The left rear corner of a transport robot needs a panel for its hand controls: an emergency stop with a 30 mm head, a push button, both on 16 mm threads, and a small 8 mm maintenance button. The stop must be in reach from behind and from the side, yet not be pressed by brushing past. Radii are from the robot's turning axis, angles from straight astern, heights from the floor. The skin's radius is 470 mm at the foot and 466 at a height of 199. The panel starts 49.5 mm from the middle and ends near 37°. At 30.5° a steel stay stands at radius 448.5, up to a height of 103, to take an 800 N kick on the stop. Steel supports lie behind the foot at 14° and 28°, and under the upper edge at 195.5. Their M4 threads are at a height of 35 behind the foot, and at 9° and 23° on radius 455.7 under the upper edge. 500 a year.

Brushing past must not stop the robot, so stop and push button sit in a pocket, 76 × 74 mm at its floor and about 21 mm deep. It faces 30.5° off astern, between rear and flank. The stop's head ends 20.5 mm above the floor, at radius 467.5, just under the skin's 468, so a leg or a wall rubs on the skin above and below it. In a pocket 16 mm deep the head would stand about 4 mm proud, and a hard rub could press it. Only a level edge at the stop's own height, such as a pallet's, can still dip into the mouth and push the head by 3 mm, and a robot that rubs on a pallet may well stop.

A castor's mounting plate swings up behind the pocket's lower outer corner, and would strike a square one by about 1 mm. So that corner is cut off, 23 mm along the floor's lower edge and 41 mm up its side, which leaves 3 mm of air.

The floor lies at radius 447. With its 3 mm wall it would run 4.5 mm into the steel stay at 448.5, so I ask the stay's designer to set its upper end back 5 mm, to 443.5; the stay's foot can remain. That leaves 0.5 mm, so a kick soon presses the floor onto steel. The stay ends 18 mm below the stop's middle, so whether the floor holds is to be tested.

I mould the panel in PC-ABS. A pocket turned by 30.5° could lock in the mould, so its inner wall flares by 33°: even a mould that pulls straight astern then has 2.5° of draft. The button holes lie askew to the pull and are drilled.

The maintenance button stays outside the pocket, at 8°. Two tabs under the upper edge and two holes in the foot take the screws.

The model, in CadQuery:

```python
"""Switch panel."""

import math
import cadquery as cq

END_R = 470  # both ends are arcs about the turning axis
FLANK_X = 321  # flat sides, at the hem
HEM_Z = 56  # lower edge of the shells
SKIN = 3
SEAM = 1  # gap between covers
HEM_ROW = (HEM_Z, END_R, 190, 330, 0)
LEAN_ROWS = [(148, 467.5, 188, 327.5, 3), (165, 467, 196, 326.5, 8), (182, 466.5, 219, 324, 14), (199, 466, 256, 320, 22)]
SHOULDER_ROWS = [LEAN_ROWS[-1], (205, 463.5, 264, 316, 38), (210, 457, 264, 308, 66), (212, 447, 258, 298, 90)]
CORNER_ANGLE = 50  # fascia ends and light windows are trimmed from this direction
FASCIA_FOOT, FASCIA_TOP, FASCIA_R = 26, 199, 8
FASCIA_END = [(-104, 163), (-156, FASCIA_TOP)]  # across the corner, and height
PANEL_X = 49  # seams of the rear centre panel
POCKET_ANGLE, POCKET_R = 30.5, 447  # floor of the pockets for the buttons: the stop's head ends just under the skin
STOP_U, STOP_Z, STOP_HOLE = -9, 121, 16.2
REAR_POCKET = (0, 109, 76, 74)  # middle across, middle's height, width, height
POCKET_CUT = [(8, 60), (50, 134)]  # across and height: the lower outer corner is cut off along this line, clear of the castor's mounting plate
BUTTON_U, BUTTON_Z, BUTTON_HOLE = 25, 132, 16.2
MODE_ANGLE = -8
MODE_R = 468.2
MODE_Z = 128
MODE_HOLE = 8.2
BAND_ANGLES, BAND_SCREW_Z = (14, 28), 35  # screws of the bumper's rail
PANEL_STAY_W = 14
PANEL_SCREW_R = 455.7
PANEL_SCREW_ANGLES = (9, 23)
PANEL_TAB_Z, PANEL_TAB_DRAFT = FASCIA_TOP - SKIN - 0.5, 0.7
CLEAR = {4: 4.5, 5: 5.5}  # ISO 273
SIDES = (1, -1)  # right, left


def polar(radius, angle, centre=(0, 0)):
    return centre[0] + radius * math.cos(math.radians(angle)), centre[1] + radius * math.sin(math.radians(angle))


def facing(angle, distance=0, height=0, across=0):
    """An upright plane that looks outward, turned by angle from straight astern toward the right."""
    x, y = polar(1, angle - 90)
    return cq.Plane((x * distance - y * across, y * distance + x * across, height), (-y, x, 0), (x, y, 0))


def body_section(row, inset):
    z, end, corner, half, slope = row
    across, down = polar(inset, slope)
    z, end, corner, half = z - down, end - across, corner - across, half - across
    turn = math.degrees(math.acos((half - corner) / (end - corner)))
    centre = polar(end - corner, -turn)
    side, middle, blend = [polar(corner, -turn * share, centre) for share in (0, 0.5, 1)]
    right, left = [[cq.Vector(s * x, y, z) for x, y in ((half, 20), side, middle, blend)] for s in SIDES]
    return cq.Wire.assembleEdges([
        cq.Edge.makeLine(right[0], right[1]),
        cq.Edge.makeThreePointArc(right[1], right[2], right[3]),
        cq.Edge.makeThreePointArc(right[3], cq.Vector(0, -end, z), left[3]),
        cq.Edge.makeThreePointArc(left[3], left[2], left[1]),
        cq.Edge.makeLine(left[1], left[0]),
        cq.Edge.makeLine(left[0], right[0]),
    ])


def body(inset=0):
    """One end of the robot as a solid, or what lies inset under its skin."""
    skirt = [(10, *HEM_ROW[1:]), HEM_ROW]
    wall = [HEM_ROW, LEAN_ROWS[0]]
    lofts = [cq.Solid.makeLoft([body_section(row, inset) for row in rows])
             for rows in (skirt, wall, LEAN_ROWS, SHOULDER_ROWS)]
    solid = cq.Workplane(obj=lofts[0])
    for loft in lofts[1:]:
        solid = solid.union(cq.Workplane(obj=loft))
    return solid


def fascia_outline():
    """The room that the panel takes up in the end of the body."""
    (end, knee), (top_end, top) = FASCIA_END
    points = [(-u, z) for u, z in ((end, -1), (200, -1), (200, 250), (top_end - 20, 250), (top_end - 20, top), (top_end, top), (end, knee))]
    profile = (
        cq.Sketch()
        .polygon(points + points[:1])
        .vertices(cq.selectors.BoxSelector((-end - 4, knee - 4, -1), (-top_end + 4, top + 4, 1)))
        .fillet(FASCIA_R)
    )
    trim = cq.Workplane(facing(-CORNER_ANGLE, 300)).placeSketch(profile).extrude(400)
    return (
        cq.Workplane("XY", origin=(-FLANK_X, -540, FASCIA_FOOT))
        .box(FLANK_X - PANEL_X - SEAM / 2, 240, FASCIA_TOP - FASCIA_FOOT, centered=False)
        .cut(trim)
    )


def pocket_plane(across=0, height=0):
    return facing(-POCKET_ANGLE, POCKET_R, height, -across)


def pocket(size, grow=0):
    """The hollow that guards a stop button; its inner wall flares toward the middle, and its lower outer corner is cut off."""
    across, height, width, depth = size
    sections = []
    for out, flare in ((-grow, -grow), (30, 30)):
        inner = 0.65 * flare + 1.2 * grow
        outer = 0.06 * flare + grow
        section = cq.Sketch().rect(width + inner + outer, depth + 2 * outer).vertices().fillet(8 + outer)
        sections.append(section.moved(cq.Location(cq.Vector(-(across + (outer - inner) / 2), height, out))))
    hollow = cq.Workplane(pocket_plane()).placeSketch(*sections).loft(ruled=True)
    (foot, low), (end, top) = POCKET_CUT
    more = grow * math.hypot(end - foot, top - low) / (top - low)
    corner = (
        cq.Workplane(pocket_plane())
        .polyline([(-(u + more), z) for u, z in ((foot, low), (end, low), (end, top))])
        .close()
        .extrude(50, both=True)
    )
    return hollow.cut(corner)


def panel_tab(radius, angle):
    faces = [(r, SKIN / 2 + (r - radius - 3) * math.tan(math.radians(PANEL_TAB_DRAFT))) for r in (radius - PANEL_STAY_W, END_R)]
    reach = END_R - radius
    turn = 90 + math.degrees(math.atan2(17, reach) - math.asin(PANEL_STAY_W / 2 / math.hypot(reach, 17)))
    wedge = (
        cq.Workplane("XZ")
        .polyline([(r, -z) for r, z in faces] + faces[::-1])
        .close()
        .extrude(END_R, both=True)
    )
    return (
        cq.Workplane("XY")
        .moveTo(END_R, -17)
        .lineTo(END_R, 17)
        .lineTo(*polar(PANEL_STAY_W / 2, turn, (radius, 0)))
        .threePointArc((radius - PANEL_STAY_W / 2, 0), polar(PANEL_STAY_W / 2, -turn, (radius, 0)))
        .close()
        .extrude(SKIN, both=True)
        .intersect(wedge)
        .rotate((0, 0, 0), (0, 0, 1), angle)
        .translate((0, 0, PANEL_TAB_Z + SKIN / 2))
    )


# Radius and angle of the screws along the panel's top edge
panel_screws = [(PANEL_SCREW_R, -angle - 90) for angle in PANEL_SCREW_ANGLES]

# Holes that lie askew to the mould's pull, and are drilled: (plane on the outer face, diameter)
fascia_holes = [
    (pocket_plane(STOP_U, STOP_Z), STOP_HOLE),
    *[(facing(-a, END_R, BAND_SCREW_Z), CLEAR[4]) for a in BAND_ANGLES],
    (pocket_plane(BUTTON_U, BUTTON_Z), BUTTON_HOLE),
    (facing(MODE_ANGLE, MODE_R, MODE_Z), MODE_HOLE),
    *[(cq.Plane((*polar(*screw), PANEL_TAB_Z + SKIN)), CLEAR[5]) for screw in panel_screws],
]

# The panel is what lies between outside and inside, within the outline
outside = body().cut(pocket(REAR_POCKET))
inside = body(SKIN).cut(pocket(REAR_POCKET, SKIN))
for screw in panel_screws:
    inside = inside.cut(panel_tab(*screw))

panel = outside.intersect(fascia_outline()).cut(inside)
for plane, d in fascia_holes:
    panel = panel.cut(cq.Workplane(plane).circle(d / 2).extrude(1.5 * SKIN, both=True))

result = panel
```
